Two of these go into each control box, 10,000 a year: one holds down a battery pack, the other a pair of small valves. Each spans two plastic posts 48 mm apart, centre to centre, which take 2.9 mm screws with heads 2.4 mm high. Between the posts, a foam pad 34 mm long and 9 mm wide lies on the load and is squeezed as the holder comes down on the posts. Over the battery, a circuit board lies 4.4 mm above the post tops. A hard knock lifts the 98 g pack with about 20 N. The box stays indoors and dry.

Height decides this one. Under the circuit board there are 4.4 mm, and the screw heads take 2.4 mm, so 2 mm is left. A flat steel strip 1.2 mm thick fits with 0.8 mm to spare, where a plastic bridge of the same stiffness would not.

Spread over the 34 mm pad, 20 N bends the middle with 10 x (24 − 8.5) = 155 N mm. On a section of 9 x 1.2 mm that is 72 MPa, well within mild steel. The width matches the pad. The bar is 57 mm long, with 3.2 mm holes at 48 mm pitch and corners of 2 mm. It is pierced and blanked in one stroke from galvanised strip and then tumbled, so no sharp edge faces the wires. Being symmetrical, it fits either way round.

CAD program (build123d, mm):

```python
"""Clamp bar."""

from build123d import *

CLEAR = 3.2
STRAP_PITCH = 48
STRAP_W = 9
STRAP_T = 1.2


def discs(z, d, places=((0, 0),)):
    with BuildSketch(Plane.XY.offset(z)) as sketch:
        with Locations(*places):
            Circle(d / 2)
    return sketch.sketch


def tiles(z, length, width, places=((0, 0),), r=0):
    with BuildSketch(Plane.XY.offset(z)) as sketch:
        with Locations(*places):
            RectangleRounded(length, width, r) if r else Rectangle(length, width)
    return sketch.sketch


with BuildPart() as bar:
    extrude(tiles(0, STRAP_W, STRAP_PITCH + STRAP_W, r=2), amount=STRAP_T)
    extrude(discs(0, CLEAR, [(0, s * STRAP_PITCH / 2) for s in (1, -1)]), amount=STRAP_T, mode=Mode.SUBTRACT)

result = bar.part
```
